Three motor phases leave an aluminium housing here and meet the power lead's plug. Datum: the window's centre on the housing's flat; x rearward, y across, z outward.

- Window: 14 across by 4, rounded ends, wall 2.3 to 3 thick. It must be shut against resin poured inside.
- Posts: three, 1.14 square, at x 0.37, y 0 and ±3.96. They come straight out and begin to bend forward at z 1.2.
- Plug: 12 x 12 x 4.6, nose at x −1.5, underside at z 0.9. Its key is 1 wide, on the +y side, from z 2.1 to 3.5. It must enter one way only.
- Lead: a ferrule flange 11 by 15.4 across, centred at x −21, needs support at z 8.3.
- Cover box: inside from x −36.7 to 3.7, y ±12.7.
- 220 V, 12.6 A peak, 100 °C, soldering nearby; 20,000 a year.

Soldering heat and live posts call for PPS-GF40, moulded in one piece and parted at the housing's face.

A spigot 3 mm long fills the window through the wall. It is 0.06 mm oversize, so it presses in and holds back the resin. The post holes are 1.08 square, 0.06 under the posts. They run through the spigot and a 1.2 mm sill, which supports each post up to its bend.

A floor 0.8 thick keeps plug and cores off the metal. Two rails, 12.4 apart, guide the plug. The one at −y is 5 high. The other is only 1.9, so the key passes over it, and a plug turned over or round cannot go home.

At the front both rails rise into pillars 11 long and 8.3 high, under the two ends of the ferrule's flange. A rear wall closes the block behind the posts.

CAD program (FreeCAD, mm):

```python
"""Terminal block. z = 0 is the housing's face and x = 0 the window's middle. Its spigot shuts the window and carries the posts, and its floor keeps plug and cores off the housing.
Two rails guide the plug, one of them cut down for the plug's key, and end in pillars under the ferrule's flange."""

import math

import FreeCAD as App
import Part
from FreeCAD import Vector

MOULD_DRAFT = 1
CORE_AT, SHEET, SHEETS = 27, 0.5, 88
CORE_L = SHEET * SHEETS
CORE_END = CORE_AT + CORE_L
POST_H = 6
RING_T = 1.2
RING_AT = CORE_END + POST_H
POWER_AT = 57.5
POWER_FLANGE = (11, 15.4)
CORE_BEND = 5.5
WINDOW_AT, WINDOW_L, WINDOW_W, WINDOW_TIGHT = 78.5, 14, 4, 0.06
PHASE_POST_W = 1.14
PHASE_PITCH = 3.96
PHASE_POST_R = 1.6
PHASE_POST_TIGHT = 0.06
SOLDER_GAP = 0.1
PHASE_PLUG, PHASE_PLUG_AT, PHASE_PLUG_KEY, PHASE_H = (12, 12, 4.6), 77, (5, 1, 1.4), 2.8
BLOCK_SPIGOT_L = 3
BLOCK_END = 81.8
BLOCK_WALL = 1.5
BLOCK_FLOOR = 0.8
BLOCK_H = 5
BLOCK_PLAY = 0.2
PHASE_POST_AT = RING_AT + RING_T + SOLDER_GAP + PHASE_POST_W / 2
PHASE_Y = {"W": -PHASE_PITCH, "V": 0, "U": PHASE_PITCH}
JACKET_H = PHASE_H + CORE_BEND


def drafted_wall(start, stop, across, y, height):
    inset = height * math.tan(math.radians(MOULD_DRAFT))
    half = across / 2
    # makeWedge tapers along y, so it is stood up afterwards
    wall = Part.makeWedge(start, 0, -half, -half + inset, start + inset,
                          stop, height, half, half - inset, stop - inset)
    wall.rotate(Vector(0, 0, 0), Vector(1, 0, 0), 90)
    wall.translate(Vector(0, y, 0))
    return wall


inside = PHASE_PLUG[1] / 2 + BLOCK_PLAY
width, head, end, front = 2 * (inside + BLOCK_WALL), PHASE_PLUG_AT - WINDOW_AT, BLOCK_END - WINDOW_AT, POWER_AT - POWER_FLANGE[0] / 2 - WINDOW_AT
pillar_end, sill, keyway = front + POWER_FLANGE[0], PHASE_H - PHASE_POST_R, PHASE_H - PHASE_PLUG_KEY[2] / 2 - BLOCK_PLAY
walls = [(front, pillar_end, BLOCK_WALL, side * (inside + BLOCK_WALL / 2), JACKET_H) for side in (1, -1)] + [
    (front, end, BLOCK_WALL, -inside - BLOCK_WALL / 2, BLOCK_H), (front, end, BLOCK_WALL, inside + BLOCK_WALL / 2, keyway),
    (end - BLOCK_WALL, end, width, 0, BLOCK_H), (head, end, width, 0, sill), (front + 3, end, width, 0, BLOCK_FLOOR)]
solids = [drafted_wall(*wall) for wall in walls]

# spigot
r = (WINDOW_W + WINDOW_TIGHT) / 2
s = (WINDOW_L + WINDOW_TIGHT) / 2 - r
z = -BLOCK_SPIGOT_L
outline = Part.Wire([
    Part.LineSegment(Vector(r, -s, z), Vector(r, s, z)).toShape(),
    Part.Arc(Vector(r, s, z), Vector(0, s + r, z), Vector(-r, s, z)).toShape(),
    Part.LineSegment(Vector(-r, s, z), Vector(-r, -s, z)).toShape(),
    Part.Arc(Vector(-r, -s, z), Vector(0, -s - r, z), Vector(r, -s, z)).toShape(),
])
spigot = Part.Face(outline).extrude(Vector(0, 0, BLOCK_SPIGOT_L))
spigot = spigot.makeChamfer(0.3, [e for e in spigot.Edges if e.CenterOfMass.z < z + 0.01])

part = spigot.multiFuse(solids).removeSplitter()

# post holes
hole_w = PHASE_POST_W - PHASE_POST_TIGHT
for y in PHASE_Y.values():
    corner = Vector(PHASE_POST_AT - WINDOW_AT - hole_w / 2, y - hole_w / 2, -BLOCK_SPIGOT_L)
    part = part.cut(Part.makeBox(hole_w, hole_w, BLOCK_SPIGOT_L + sill, corner))

result = part.removeSplitter()
Part.show(result)
```
